Resin spilt round a hot mould's neck must be caught in something an operator lifts out by hand. Datum: mould axis, top of the surrounding lid; angles from the closure sensor. 300 a year.

- Lid: 104 mm mouth; seat 114 mm across, 2 mm deep, with a 14 mm round pocket centred at radius 56, 214°. Two round finger dips, 16 mm across and 4.5 mm deep, are centred at radius 62, 124° and 304°.
- Mould: 180 °C shoulder at −45; neck 56 mm; two lugs, 68 mm across and 39 mm wide, at 79° and 259°, from −23 to −11. The catcher lifts over them.
- Closure, removed first: 80 mm bell down to −36; its flags sweep radius 47.5 between −25 and −11.
- Sensor: 12 mm barrel, axis at −18, face fixed at radius 48.2. It must see the flags, and the catcher must lift past it.
- Hold at least 10 ml, touch no hot face, and always sit the same way round.

PTFE bears the heat and resin hardly sticks to it. At this volume the cup is turned from tube, then milled.

It hangs by a 112 mm flange, 2 mm thick, flush in the lid, whose two dips let fingers under it. A 12 mm tab keeps its angle. The floor ends 1.5 mm above the shoulder. Its opening follows neck and lugs with 1.5 mm of play, so the cup covers the shoulder yet lifts over the lugs. The lid lets the cup slide 1 mm sideways: with 0.4 mm of play it would be 0.6 mm short and could touch the hot neck. The price is a gap of up to 2.5 mm at one side of the neck, through which a few grains can fall to the shoulder.

A kerb round that opening rises 4 mm above the 2 mm floor and holds back about 11 ml. It stays 1.5 mm under the bell.

The sensor sets the stepped wall. The foot is 93 mm across and 90 mm inside, so it passes the fixed face at radius 48.2 with 0.7 mm to spare even when the cup hangs 1 mm off centre; a 95 mm foot would catch on it by 0.3 mm. Above it the cup widens to 102 mm outside and 98 mm inside, which clears the flags. A 16 mm window in the wider part lets the sensor look in. It is open downward, so the cup can rise past the barrel. The flat that it cuts on the step stands 0.2 mm further out than the foot, so there only 0.5 mm is to spare when the cup hangs 1 mm off centre.

CAD program (build123d, mm):

```python
"""Insulating ring. z = 0 is its underside, 43.5 mm below the top of the lid; x points to the closure sensor."""

import math
from build123d import *

UP = (0, 0, 1)
RIGHT = (1, 0, 0)


def sin(degrees):
    return math.sin(math.radians(degrees))


def cos(degrees):
    return math.cos(math.radians(degrees))


def polar(r, angle, z=0):
    return (r * cos(angle), r * sin(angle), z)


FOOT_H = 7
BASE_T = 3
FLOOR, DECK = FOOT_H + BASE_T, 408
CYLINDER_H = 218
STAY_Z = FLOOR + CYLINDER_H
STAY_T = 2
ADAPTER_Z = STAY_Z + STAY_T
ADAPTER_SEAT = 18
MOULD_Z = ADAPTER_Z + ADAPTER_SEAT
BODY_TOP = 115
MOUTH_D = 56
LUG_ROOT = 3.5
BAYONET_D = 68
BAYONET_W = 39
BAYONET_CORNER = 3
BAYONET_ANGLE = 135
RING_Z, RING_D, RING_BORE, RING_FOOT_D, RING_FOOT_BORE, RING_STEP = MOULD_Z + BODY_TOP + 1.5, 102, 98, 93, 90, (11, 15)  # a cup that hangs clear of the hot shoulder; its foot passes the sensor even 1 off centre
RING_H, RING_FLOOR, RING_KERB, RING_NECK_PLAY, RING_WINDOW, RING_WINDOW_X = DECK - RING_Z, 2, (1.5, 6), 1.5, 16, RING_FOOT_D / 2 + 0.2  # the kerb round neck and lugs (width, height) keeps the resin in; the neck's play exceeds the lid's 1
RING_FLANGE_D = 112
RING_FLANGE_T = 2
RING_TAB_D = 12
RING_TAB_ANGLE = 270
RING_ROOT = 5.5
SENSOR_ANGLE = 56
SENSOR_Z = 390
RING = [(MOUTH_D / 2, 0), (RING_FOOT_D / 2, 0, 0.5), (RING_FOOT_D / 2, RING_STEP[0]), (RING_D / 2, RING_STEP[1]), (RING_D / 2, RING_H - RING_FLANGE_T), (RING_FLANGE_D / 2, RING_H - RING_FLANGE_T),
        (RING_FLANGE_D / 2, RING_H), (RING_BORE / 2, RING_H, 1), (RING_BORE / 2, RING_STEP[1] + RING_FLOOR), (RING_FOOT_BORE / 2, RING_STEP[0] + RING_FLOOR), (RING_FOOT_BORE / 2, RING_KERB[1]), (MOUTH_D / 2, RING_KERB[1])]


def chamfered(points):
    """The outline with each corner that has a third number cut off by it."""
    out = []
    for k, p in enumerate(points):
        here = Vector(p[:2])
        ends = [here + (Vector(q[:2]) - here).normalized() * abs(p[2]) for q in (points[k - 1], points[(k + 1) % len(points)])] if len(p) > 2 else [here]
        out += [(round(e.X, 4), round(e.Y, 4)) for e in ends]
    return out


def section(points, plane=Plane.XZ):
    blends = [p for p in points if len(p) > 2 and p[2] < 0]
    with BuildSketch(plane) as sketch:
        with BuildLine():
            Polyline(*chamfered([p[:2] if p in blends else p for p in points]), close=True)
        make_face()
        for *corner, size in blends:
            fillet(sketch.vertices().sort_by_distance(corner)[0], -size)
    return sketch.sketch


def ring_flange(play=0, angle=RING_TAB_ANGLE):
    with BuildSketch() as sketch:
        Circle(RING_FLANGE_D / 2)
        with Locations(polar(RING_FLANGE_D / 2, angle)):
            Circle(RING_TAB_D / 2)
        offset(amount=RING_ROOT)
        offset(amount=play - RING_ROOT)
    return sketch.sketch


def bayonet(play=0, angle=0):
    with BuildSketch() as sketch:
        Circle(BAYONET_D / 2 + play)
        Rectangle(2 * BAYONET_D, BAYONET_W + 2 * play, rotation=angle, mode=Mode.INTERSECT)
        fillet(sketch.vertices().filter_by(lambda v: abs(v.X) > 1 and abs(v.Y) > 1), BAYONET_CORNER + play)
    return sketch.sketch


def mouth_lugs(play=0, angle=BAYONET_ANGLE, root=LUG_ROOT):
    with BuildSketch() as sketch:
        add(bayonet(play, angle))
        Circle(MOUTH_D / 2 + play)
        fillet([v for v in sketch.vertices() if math.hypot(v.X, v.Y) < MOUTH_D / 2 + play + 0.1 and abs(v.Y) > 0.01], root)
    return sketch.sketch


def ring_neck():
    return mouth_lugs(RING_NECK_PLAY, BAYONET_ANGLE - SENSOR_ANGLE, LUG_ROOT - RING_NECK_PLAY)


def ring_trough():
    with BuildSketch() as sketch:
        Circle(RING_FOOT_BORE / 2)
        add(mouth_lugs(RING_NECK_PLAY + RING_KERB[0], BAYONET_ANGLE - SENSOR_ANGLE, RING_ROOT), mode=Mode.SUBTRACT)
    return sketch.sketch


def ring_window():
    """It is open downward, so that the ring lifts past the sensor."""
    top = SENSOR_Z - RING_Z + RING_WINDOW / 2
    with BuildSketch(Plane.YZ.offset(RING_WINDOW_X)) as sketch:
        with Locations((0, top / 2)):
            SlotOverall(top, RING_WINDOW, rotation=90)
    return sketch.sketch


with BuildPart() as part:
    revolve(section(RING), Axis.Z)
    with BuildSketch(Plane.XY.offset(RING_H)):
        add(ring_flange(0, RING_TAB_ANGLE - SENSOR_ANGLE))
        Circle(RING_D / 2, mode=Mode.SUBTRACT)
    extrude(amount=-RING_FLANGE_T)
    extrude(Pos(0, 0, RING_FLOOR) * ring_trough(), RING_KERB[1] - RING_FLOOR, UP, mode=Mode.SUBTRACT)
    extrude(ring_neck(), RING_KERB[1], UP, mode=Mode.SUBTRACT)
    extrude(ring_window(), RING_D, RIGHT, mode=Mode.SUBTRACT)

result = part.part
```
